- Holds 48 glass vials upright on a lab bench; loaded and emptied by hand from above.
- Every place takes either vial: body 11.6 mm, cap 11 mm, 32 mm tall, 4 g; or body 14.7 mm, cap 15.3 mm, 45 mm tall, 10.5 g.
- Vials stand at least 10 mm clear of the top. A knocked small vial (balance angle 20°) rights itself, and caps never touch.
- Room, from the bench up: 300 × 105 × 32 mm. Mass up to 160 g.
- Empty racks stack on each other with at most 1 mm of slide each way. Full ones stack two high, one vial size at a time.
- Carries 5 N of vials, held by its ends, with at most 1 mm of sag.
- Meets water, detergent, 70% ethanol and dilute bleach, and 121 °C steam for 20 minutes when empty. Must drain.
- 30,000 a year.

Steam at 121 °C and the cleaning agents point to polypropylene. At 30,000 a year, straight-pull injection moulding avoids joining.

A 2 mm deck and skirt carry 48 separate cups with 1.6 mm walls, about 141 g. The bore is 15.5 mm at the mouth for the larger vial. At 19 mm deep it limits the small vial's lean to about 12.5° and leaves 13 mm to pinch. Leaning caps reach 10.3 mm from the axis, so a 21.5 mm pitch keeps them apart, and four by twelve fits the room.

Each floor has a 6 mm drain, and end-wall notches let water out. Below it, a 16.3 mm recess takes a cap from a full rack underneath. Four pegs, 4 mm high, locate empty racks with 0.4 mm of play a side.

A 0.15 mm bead round each cup draws the rack off the mould's well pins. Six gates sit in dimples, so their marks don't stand proud.

CAD program (build123d, mm):

```python
"""Rack."""

from math import radians, tan
from build123d import *

LENGTH, WIDTH, HEIGHT = 266, 94, 24
CORNER_R, RIM_R = 4.5, 1.2
WALL = 2
DRAFT, FINE_DRAFT = 1, 0.5  # degrees; the fine one is for the polished bores and their tubes
BLEND_R = 0.5  # inside corners
NOTCH_WIDE, NOTCH_NARROW, NOTCH_HIGH, NOTCH_R = 59, 31, 13, 8
COLUMNS, ROWS, PITCH = 4, 12, 21.5
WELL_D, WELL_DEPTH, MOUTH_R = 15.5, 19, 0.6
TUBE_WALL, FLOOR_THICK = 1.6, 1.5
TUBE_END = 0.5  # the tubes run on below their floors, to just above the bench
DRAIN_D = 6
RECESS_D, LEAD_IN = 16.3, 0.5  # under each floor; in a loaded stack it takes a cap, up to the 15.3 of a 13-425
BEAD_HIGH, BEAD_WIDE, BEAD_DOWN = 0.15, 2, 3  # a bead round each tube draws the rack off the mould's well pins
PEG_D, PEG_HIGH, PEG_R, PEG_DRAFT = 4.8, 4, 0.7, 2
PEG_PLAY = 0.4  # a side, for the shrinkage scatter of two racks
PEG_CORE_D = 2.2
DIMPLE_D, DIMPLE_DEEP = 5, 0.5
SPOT_D, SPOT_DEEP, SPOT_ANGLE = 2.5, 1.1, 118
UNDER_DECK = HEIGHT - WALL
FLOOR = HEIGHT - WELL_DEPTH
UNDER_FLOOR = FLOOR - FLOOR_THICK
RECESS_DEEP = UNDER_FLOOR - TUBE_END
SPOT_POINT = SPOT_D / 2 / tan(radians(SPOT_ANGLE / 2))
PEG_INSET = WALL + PEG_PLAY + PEG_D / 2
WELLS = GridLocations(PITCH, PITCH, COLUMNS, ROWS).locations
PEGS = GridLocations(WIDTH - 2 * PEG_INSET, LENGTH - 2 * PEG_INSET, 2, 2).locations
GATES = GridLocations(2 * PITCH, 3 * PITCH, 2, 3).locations
UPRIGHT = (Align.CENTER, Align.CENTER, Align.MIN)


def lean(height, angle=DRAFT):
    """How far a drafted face moves sideways over a height."""
    return height * tan(radians(angle))


def notch_profile():
    """The finger notch, seen from the end of the rack; it runs on below the skirt's edge."""
    with BuildSketch() as notch:
        Polygon((0, -WALL), (WIDTH / 2, -WALL), (WIDTH / 2, 0), (NOTCH_WIDE / 2, 0), (NOTCH_NARROW / 2, NOTCH_HIGH), (0, NOTCH_HIGH), align=None)
        fillet(notch.vertices().sort_by(Axis.X)[2:4], NOTCH_R)
        mirror(about=Plane.YZ)
    return notch.sketch


def well_tube():
    """The outside of one well, hanging from the deck: puller bead, and the recess for a cap with its lead-in."""
    outer, recess = WELL_D / 2 + TUBE_WALL, RECESS_D / 2
    bead = [(outer - lean(down, FINE_DRAFT) + out, UNDER_DECK - down)
            for down, out in ((BEAD_DOWN + BEAD_WIDE / 2, 0), (BEAD_DOWN, BEAD_HIGH), (BEAD_DOWN - BEAD_WIDE / 2, 0))]
    with BuildPart() as tube:
        with BuildSketch(Plane.XZ) as section:
            Polygon((0, UNDER_FLOOR), (recess - lean(RECESS_DEEP), UNDER_FLOOR), (recess, TUBE_END),
                    (outer - lean(UNDER_DECK - TUBE_END, FINE_DRAFT), TUBE_END), *bead, (outer, UNDER_DECK), (outer + 1, UNDER_DECK),
                    (outer + 1, HEIGHT - WALL / 2), (0, HEIGHT - WALL / 2), align=None)
            for corner in ((recess, UNDER_FLOOR), (outer, UNDER_DECK)):
                fillet(section.vertices().sort_by_distance(corner)[0], BLEND_R)
            chamfer(section.vertices().sort_by_distance((recess, TUBE_END))[0], LEAD_IN)
        revolve(axis=Axis.Z)
    return tube.part


def well_bore():
    """The room in one well: rounded mouth, drafted bore, flat floor and drain."""
    mouth, drain = WELL_D / 2, DRAIN_D / 2
    with BuildPart() as bore:
        with BuildSketch(Plane.XZ) as section:
            Polygon((0, UNDER_FLOOR), (drain - lean(FLOOR_THICK), UNDER_FLOOR), (drain, FLOOR), (mouth - lean(WELL_DEPTH, FINE_DRAFT), FLOOR),
                    (mouth, HEIGHT), (mouth + 1, HEIGHT), (mouth + 1, HEIGHT + 1), (0, HEIGHT + 1), align=None)
            fillet(section.vertices().sort_by_distance((mouth, FLOOR))[0], BLEND_R)
            fillet(section.vertices().sort_by_distance((mouth, HEIGHT))[0], MOUTH_R)
        revolve(axis=Axis.Z)
    return bore.part


def stacking_peg():
    """One peg, blended into the deck at its root."""
    root = PEG_D / 2
    with BuildPart() as peg:
        with BuildSketch(Plane.XZ) as section:
            Polygon((0, HEIGHT - WALL / 2), (root + PEG_PLAY, HEIGHT - WALL / 2), (root + PEG_PLAY, HEIGHT), (root, HEIGHT),
                    (root - lean(PEG_HIGH, PEG_DRAFT), HEIGHT + PEG_HIGH), (0, HEIGHT + PEG_HIGH), align=None)
            fillet(section.vertices().sort_by_distance((root, HEIGHT))[0], PEG_PLAY)
            fillet(section.vertices().sort_by_distance((root, HEIGHT + PEG_HIGH))[0], PEG_R)
        revolve(axis=Axis.Z)
    return peg.part


tube, bore, peg, notch = well_tube(), well_bore(), stacking_peg(), notch_profile()
with BuildPart() as rack:
    # Deck and skirt
    with BuildSketch():
        RectangleRounded(WIDTH, LENGTH, CORNER_R)
    extrude(amount=HEIGHT, taper=DRAFT)
    fillet(rack.edges().group_by(Axis.Z)[-1], RIM_R)
    with BuildPart(mode=Mode.SUBTRACT) as hollow:
        with BuildSketch():
            RectangleRounded(WIDTH - 2 * WALL, LENGTH - 2 * WALL, CORNER_R - WALL)
        extrude(amount=UNDER_DECK, taper=DRAFT)
        fillet(hollow.edges().group_by(Axis.Z)[-1], BLEND_R)

    # Finger notches
    with BuildSketch(Plane.XZ):
        add(notch)
    extrude(amount=LENGTH, both=True, mode=Mode.SUBTRACT)

    # Wells; the moulded position numerals beside them are left off
    with Locations(WELLS):
        add(tube)
        add(bore, mode=Mode.SUBTRACT)

    # Stacking pegs, cored from below with a round-ended pin
    with Locations(PEGS):
        add(peg)
    with BuildPart(mode=Mode.SUBTRACT) as cores:
        with BuildSketch(Plane.XY.offset(UNDER_DECK)):
            with Locations(PEGS):
                Circle(PEG_CORE_D / 2)
        extrude(amount=PEG_HIGH, taper=PEG_DRAFT)
        fillet(cores.edges().group_by(Axis.Z)[-1], PEG_R)

    # Gate dimples; a pad under each keeps the deck's thickness
    ball = (DIMPLE_D**2 / 4 + DIMPLE_DEEP**2) / (2 * DIMPLE_DEEP)
    with Locations(GATES):
        with Locations((0, 0, HEIGHT - DIMPLE_DEEP + ball)):
            Sphere(ball, mode=Mode.SUBTRACT)
        with Locations((0, 0, HEIGHT - SPOT_DEEP)):
            Cone(0, SPOT_D / 2, SPOT_POINT, align=UPRIGHT, mode=Mode.SUBTRACT)
        with Locations((0, 0, UNDER_DECK - DIMPLE_DEEP)):
            Cone(SPOT_D / 2, DIMPLE_D / 2, DIMPLE_DEEP, align=UPRIGHT)

result = rack.part
```
